Please design the nut that pulls a slide's table along its steel Tr14x4 right-hand screw. The screw's flanks are already cut 0.08 mm thin, which uses nearly all the play we allow.

Datum is the shoulder at the bottom of the nut's 24 mm seat in an aluminium block. From the open side, a 9 mm long M27x1.5 ring clamps the nut against that shoulder. The ring's thread runs from 25.5 to 38 mm, and the ring must finish below the block's face at 38 mm. An M6 set screw with a 90° cone comes in from the side, 13.8 mm from the shoulder, to stop the nut turning.

On assembly the screw's plain end, 10.01 mm across, passes through first. Working thrust is 970 N; against a stop it reaches 4.7 kN, with 6 Nm. Grease is renewed every few hundred hours. 200 a year.

A length of 28 mm suits the ring: its clamping face lands inside the thread's run, and the ring ends 1 mm below the block's face. It also gives seven turns of thread. With a 10.2 mm core, each turn offers π/4 x (14² - 10.2²) = 72 mm², so working thrust presses the flanks with 1.9 MPa and a stop with 9.3 MPa.

The same 10.2 mm core lets the screw's 10.01 mm end through. Phosphor bronze runs well on steel with little grease. Outside and bore are turned in one chucking to keep them concentric, at 23.97 mm for a push fit.

The dimple sits at 14 mm, 0.2 mm beyond the set screw, so the cone also wedges the nut toward its shoulder. It is 2.5 mm deep and leaves about 2.2 mm of bronze over the thread's root.

The model, in CadQuery:

```python
"""Drive nut. Along z, with the set screw's dimple toward +x."""

from math import radians, tan
import cadquery as cq

NEAR_GAP = 14  # between the near end block and the slider
BREAK = 0.5  # chamfer on machined edges and lead-ins
SLIP = 0.03  # play of what is pushed into a bored seat
M6 = 6
DIMPLE_DEPTH = 2.5  # the 90 degree dimple or groove that takes a set screw's cone
BLOCK_L = 50
LEAD = 4
TR_ANGLE = 30
TR_PITCH_D = 12
TR_NUT_ROOT_D = 14.5
TR_NUT_BORE = 10.2  # within 7H; it passes over the screw's far locknut thread and bearing seat
BACKLASH = 0.08  # comes off the screw's flanks
NUT_SEAT, NUT_L, NUT_X = 24, 28, 12
BEARING_W = 9
BEARING_X = 23
JOURNAL_L = 16
COLLAR_L = 12  # at the near end only
TR_RELIEF_W = 8
SLIDER_X = BLOCK_L + NEAR_GAP
DIMPLE_APEX = NUT_SEAT / 2 - DIMPLE_DEPTH
SEAT_AT = JOURNAL_L + BEARING_X
COLLAR_AT = SEAT_AT + BEARING_W
RELIEF_AT = COLLAR_AT + COLLAR_L
THREAD_AT = RELIEF_AT + TR_RELIEF_W


def groove_width(d, inside=False):
    """Width of the trapezoidal thread's groove at diameter d, on the screw or inside the nut."""
    flare = (d - TR_PITCH_D) * tan(radians(TR_ANGLE / 2))
    return LEAD / 2 - flare if inside else LEAD / 2 + BACKLASH + flare


def groove_turn(root_d, open_d, inside=False):
    """One turn of that groove, which starts on +x at z = 0."""
    root, mouth = groove_width(root_d, inside) / 2, groove_width(open_d, inside) / 2
    helix = cq.Wire.makeHelix(LEAD, LEAD, TR_PITCH_D / 2)
    return (
        cq.Workplane("XZ")
        .polyline([(root_d / 2, -root), (open_d / 2, -mouth), (open_d / 2, mouth), (root_d / 2, root)])
        .close()
        .sweep(cq.Workplane(obj=helix), isFrenet=True)
        .val()
    )


groove = groove_turn(TR_NUT_ROOT_D, TR_NUT_BORE - BREAK, inside=True)
start = (THREAD_AT - JOURNAL_L - SLIDER_X - NUT_X) % LEAD - 2 * LEAD  # in step with the screw's thread
grooves = (
    cq.Workplane("XY")
    .pushPoints([(0, 0, z + LEAD / 2) for z in range(start, NUT_L, LEAD)])
    .eachpoint(lambda loc: groove.moved(loc))
)
dimple = cq.Solid.makeCone(0, M6 / 2, M6 / 2, cq.Vector(DIMPLE_APEX, 0, NUT_L / 2), cq.Vector(1, 0, 0))

result = (
    cq.Workplane("XY")
    .circle((NUT_SEAT - SLIP) / 2)
    .circle(TR_NUT_BORE / 2)
    .extrude(NUT_L)
    .rotate((0, 0, 0), (0, 0, 1), 90)
    .faces("|Z")
    .edges()
    .chamfer(BREAK)
    .cut(grooves)
    .cut(cq.Workplane(obj=dimple))
)
```
